At the cool upper end of a robot's soldering iron, the cord enters and meets a ceramic socket for the heater. The part asked for here houses both and closes the iron.

Heights count up from the shoulder of the iron's barrel.
- Barrel: 16 mm across. Above the shoulder a spigot of 12.95 mm stands 8 mm high, with a groove 2 mm wide and 12.5 mm across, centred at 2.5 mm.
- Socket: 12.8 mm across, 8 mm long, standing on the spigot. It must not move when the heater is plugged in from below.
- Cord: 5.5 mm, in a silicone grommet 9 mm across and 4.5 mm long. A gland nut with an M10 × 1 thread, 5 mm long, must squeeze the grommet by 0.5 mm.
- The barrel slides in a clamp of 16 mm bore and must not drop through it.
- The cap must come off for repair. 400 a year.

The length follows from what is stacked inside. Spigot and socket take a 13 mm bore, 16 mm deep. A 1 mm web above it holds the socket down against the spigot, with a 6.5 mm hole for the cord. Above the web, the grommet's 9 mm bore is 9 mm deep. Nut thread and grommet need 9.5 mm together, so the grommet is squeezed by 0.5 mm when the nut seats. The total is 26 mm.

The outside is 16.5 mm, 0.25 mm proud of the barrel all round. That edge catches on the clamp and keeps the iron from falling through. It leaves a 1.75 mm wall below, enough for an M2 set screw that bears in the spigot's groove. Loosen it and the cap lifts off.

Everything but the set screw's hole is round, so the part is turned from free-cutting stainless 303, bored from one end and tapped from the other.

The model, in CadQuery:

```python
"""Iron cap. The barrel's shoulder is at z = -29.5; z = 0 is the top of the gland nut, 3.5 above the cap."""

import cadquery as cq

COLLAR_D = 16.5
GLAND_H = 3.5
CAP_END = 29.5
STUB_TAP = 6
GLAND_THREAD = 10
GROMMET_D = 9
GROMMET_SEAT = 12.5
CORD_HOLE = 6.5
CAP_BORE = 13
SOCKET_TOP = 13.5
CAP_SET = 27

part = (
    cq.Workplane("XY", origin=(0, 0, -CAP_END))
    .circle(COLLAR_D / 2)
    .extrude(CAP_END - GLAND_H)
    .faces(">Z")
    .chamfer(1)
    .faces(">Z")
    .workplane()
    .hole(CORD_HOLE)
    .faces(">Z")
    .workplane()
    .hole(GROMMET_D, GROMMET_SEAT - GLAND_H)
    .faces(">Z")
    .workplane()
    .hole(GLAND_THREAD, STUB_TAP)
    .faces("<Z")
    .workplane()
    .hole(CAP_BORE, CAP_END - SOCKET_TOP)
)

set_screw = cq.Workplane("XZ", origin=(0, 0, -CAP_SET)).circle(2 / 2).extrude(COLLAR_D)

result = part.cut(set_screw)
```
